Side panel of a picking robot's torso, round the shoulder drive.

- Datum: the shoulder axis, level and sideways; x counts from the robot's middle.
- Drive: a fixed round case, 105 mm across, passes through the panel's plane.
- Outer face flush with the chest shell at x = 164; the belly shell lies 0.5 mm further in.
- Chest shell in front: meets the panel 57 mm ahead of the axis. It has 4.5 mm holes at x = 156, 42 above and 47 below the axis, and comes off for service.
- Frame plate, 10 mm thick: front face 77 mm behind the axis, 4.5 mm holes at x = 150, 41 above and 44 below.
- Belly shell ends 67 below the axis; the hood sits 60 above, and its skirt hangs 4 mm down outside the panel, 0.5 mm clear of it. The panel closes the side to 101 behind.
- A 3 mm camera lead is tied on outside, 59 behind and 59 below the axis.
- Load: knocks, the lead's pull, and half the chest shell, which weighs about 0.2 kg with its pod and is screwed only to the two side panels. Outdoors.
- 10 a year.

This is a cover, not a structure, so a flat 3 mm wall will do. What makes it awkward is that it takes screws from two directions, and ten a year pay for no mould. Sintered PA12 lets me grow the screw blocks onto the panel in one piece.

The drive's opening is 107 mm, which leaves 1 mm all round the case. Left open, that ring would let rain into the torso, so it gets a bead of silicone once the drive is bolted in and before the arm goes on. The bead is cut if the drive has to come out again. The opening also leaves a rim of only 3.5 mm at the front edge. That is enough, because the chest's weight, about 1 N a side, goes back through the strips above and below the opening, 6.5 and 13.3 mm high. Even if the upper one took it all, 85 mm ahead of the axis, it would see 1 N x 85 mm / 21 mm³ = 4 MPa, little for PA12.

Two lugs, 14 mm deep, lie on the frame plate and have 3.1 mm pilot holes for thread-forming screws from behind. Those are rarely undone. The chest comes off for service, so its two front blocks have 5 mm holes, 9 mm deep, for melted-in M4 inserts.

Two 4 mm holes, 8 mm apart, take a cable tie for the lead. They too are open to rain, so each gets a dab of the same silicone once the tie is tight. The lower edge stops 0.2 mm short of the belly.

CAD program (FreeCAD, mm):

```python
"""Flank left, in the robot's coordinates: the shoulder axis runs along x at y = -104, z = 819; -y is forward and z is up."""

import FreeCAD as App
import Part
from FreeCAD import Vector

SKIN = 3
SEAM = 0.2
FLANK_X = 164
TORSO_BACK = -3
CHEST_EDGE_Y = -165
WAIST_Z = 752
COLLAR_Z = 879
CHEST_SCREWS = ((156, 861), (156, 772))
CHEST_SEAT_Y = -161
PLATE_FRONT = -27
FLANK_SCREWS = ((150, 775), (150, 860))
FLANK_TIE = (-45, 760)
SHOULDER_Y = -104
SHOULDER_Z = 819
LARGE_D = 105
ELBOW_PILOT = 3.1
ALONG_X = Vector(1, 0, 0)  # points of (y, z)
ALONG_Y = Vector(0, 1, 0)  # points of (x, z)


def holes(points, d, start, end, axis):
    """Cylinders to cut between two coordinates along the axis."""
    cylinders = []
    for a, b in points:
        base = Vector(start, a, b) if axis is ALONG_X else Vector(a, start, b)
        cylinders.append(Part.makeCylinder(d / 2, end - start, base, axis))
    return cylinders


def block(xs, ys, zs):
    return Part.makeBox(xs[1] - xs[0], ys[1] - ys[0], zs[1] - zs[0], Vector(xs[0], ys[0], zs[0]))


def frame_lugs(points, reach):
    """Lugs that lie on the frame plate and take its screws from behind."""
    return [block((x - 6, x + reach[0]), (PLATE_FRONT - 14, PLATE_FRONT), (z - 6, z + reach[1])) for x, z in points]


flank = block((FLANK_X - SKIN, FLANK_X), (CHEST_SEAT_Y, TORSO_BACK), (WAIST_Z + SEAM, COLLAR_Z))
lugs = [block((x - 5, FLANK_X), (CHEST_SEAT_Y, CHEST_EDGE_Y + 16), (z - 5, z + 5)) for x, z in CHEST_SCREWS]
lugs += frame_lugs(FLANK_SCREWS, (12, 6))
flank = flank.multiFuse(lugs).removeSplitter()

cuts = holes([(SHOULDER_Y, SHOULDER_Z)], LARGE_D + 2, FLANK_X - 20, FLANK_X, ALONG_X)  # 1 mm round the drive's case, filled with silicone
cuts += holes([(FLANK_TIE[0] + side * 4, FLANK_TIE[1]) for side in (1, -1)], 4, FLANK_X - SKIN, FLANK_X, ALONG_X)  # for a cable tie
cuts += holes(CHEST_SCREWS, 5, CHEST_EDGE_Y, CHEST_EDGE_Y + 13, ALONG_Y)
cuts += holes(FLANK_SCREWS, ELBOW_PILOT, PLATE_FRONT - 14, PLATE_FRONT, ALONG_Y)
for hole in cuts:
    flank = flank.cut(hole)

result = flank.removeSplitter()
Part.show(result)
```
